A hand pump draws its oil through this screwed-in valve seat; 600 a year. Depths are from the flat on the pump barrel where it screws in.

The port is M10 × 1 for 10 mm, then a plain 9 mm bore to 11.5 mm, then a 4.8 mm bore with a light spring. The spring pushes a 5 mm ball outward against your seat. When shut, the ball's centre should be 8.5 mm deep; it opens 1.25 mm inward. A copper washer, 10.2 × 13.5 × 1 mm, seals on the flat.

On the pressure stroke the port sees 700 bar. On the suction stroke the pump must prime itself, so leave as little empty space inside as you can. A mesh disc, 9 mm across and 2 mm thick, filters the oil at the outer end. The reservoir's wall is 26 mm from the flat.

The ball shuts a 3.5 mm hole, so 700 bar presses it on the edge with 9.6 mm² × 70 MPa = 673 N. That edge must hold its shape, so the seat is 42CrMo4, turned from toughened hexagon bar. Thread, ball chamber and seat are cut in one chucking, which keeps the ball square to its hole.

The ball sits in a 6 mm chamber, with 0.5 mm all round for the oil. When shut it is flush with the inner end, and when open it is still held by the chamber.

Ahead of the thread an 8.6 mm pilot, 2.5 mm long, reaches into the plain bore. It fills space that would otherwise trap air and weaken the suction.

Outside, a 14 mm hexagon covers the washer and takes a spanner. It is only 5.5 mm high, with a recess 2.5 mm deep, so the pressed-in filter ends flush and has 0.5 mm of free room behind it.

The model, in build123d:

```python
"""Intake seat. Z = 0 is the hexagon's underside, which lies on the washer, 1 mm outside the barrel's flat; Z points outward."""

from math import cos, radians, sin, sqrt, tan
from build123d import *

VALVE_AF = 14
VALVE_THREAD = 10
INTAKE_STUB, INTAKE_HEAD, INTAKE_BORES, FILTER_D, FILTER_T = 12, 5.5, [(6, 3.5, 118), (3.5, 18, 118)], 9, 2
INTAKE_PILOT_D, INTAKE_PILOT_L = 8.6, 2.5  # the pilot fills the port beyond its thread


def outline(corners):
    """A polygon, rounded at the corners that give a radius."""
    with BuildSketch() as sketch:
        with BuildLine():
            Polyline([corner[:2] for corner in corners], close=True)
        make_face()
        for x, y, radius in (corner for corner in corners if len(corner) == 3):
            fillet(sketch.vertices().sort_by_distance((x, y, 0))[0], radius)
    face = sketch.face()
    return face if face.normal_at().Z > 0 else -face


def steps(start, *lands):
    """The (radius, z) contour of a shaft; a land is diameter, end, chamfer at its start, chamfer at its end."""
    contour = []
    for d, end, first, last in lands:
        contour += [(d / 2 - first, start), (d / 2, start + first), (d / 2, end - last), (d / 2 - last, end)]
        start = end
    return list(dict.fromkeys(contour))


def turned(contour, *grooves):
    """The solid inside a contour about Z, less its grooves."""
    with BuildPart() as part:
        with BuildSketch(Plane.XZ):
            add(outline([(0, contour[0][1]), *contour, (0, contour[-1][1])]))
            for root, start, width in grooves:
                with Locations((root / 2, start)):
                    Rectangle(root, width, align=Align.MIN, mode=Mode.SUBTRACT)
        revolve(axis=Axis.Z)
    return part.part


def drill(at, along, bores):
    """Cuts a stepped drilling into the part being built."""
    for d, depth, point in bores:
        corners = list(dict.fromkeys([(0, 0), (d / 2, 0), (d / 2, depth), (0, depth + d / 2 * tan(radians(90 - point / 2)))]))
        add(Plane(at, z_dir=along) * Solid.revolve(Plane.XZ * outline(corners), 360, Axis.Z), mode=Mode.SUBTRACT)


def hexagon(across_flats):
    """Trims the part being built to a hexagon about Z."""
    prism = Solid.extrude(Pos(0, 0, -50) * outline([(across_flats / sqrt(3) * cos(radians(a)), across_flats / sqrt(3) * sin(radians(a)))
                                                    for a in range(0, 360, 60)]), (0, 0, 100))
    add(prism, mode=Mode.INTERSECT)


def hex_land(across_flats, end):
    """The land of hexagon bar: its corners, chamfered at both ends to just inside the flats."""
    return (1.16 * across_flats, end, 0.09 * across_flats, 0.09 * across_flats)


INTAKE_SEAT = steps(-INTAKE_STUB, (INTAKE_PILOT_D, INTAKE_PILOT_L - INTAKE_STUB, 0.2, 0), (VALVE_THREAD, 0, 0.7, 0), hex_land(VALVE_AF, INTAKE_HEAD))
VALVE_RELIEF = (8.7, -2, 2)

with BuildPart() as part:
    add(turned(INTAKE_SEAT, VALVE_RELIEF))
    hexagon(VALVE_AF)
    drill((0, 0, -INTAKE_STUB), (0, 0, 1), INTAKE_BORES)
    drill((0, 0, INTAKE_HEAD), (0, 0, -1), [(FILTER_D, FILTER_T + 0.5, 180)])

result = part.part
```
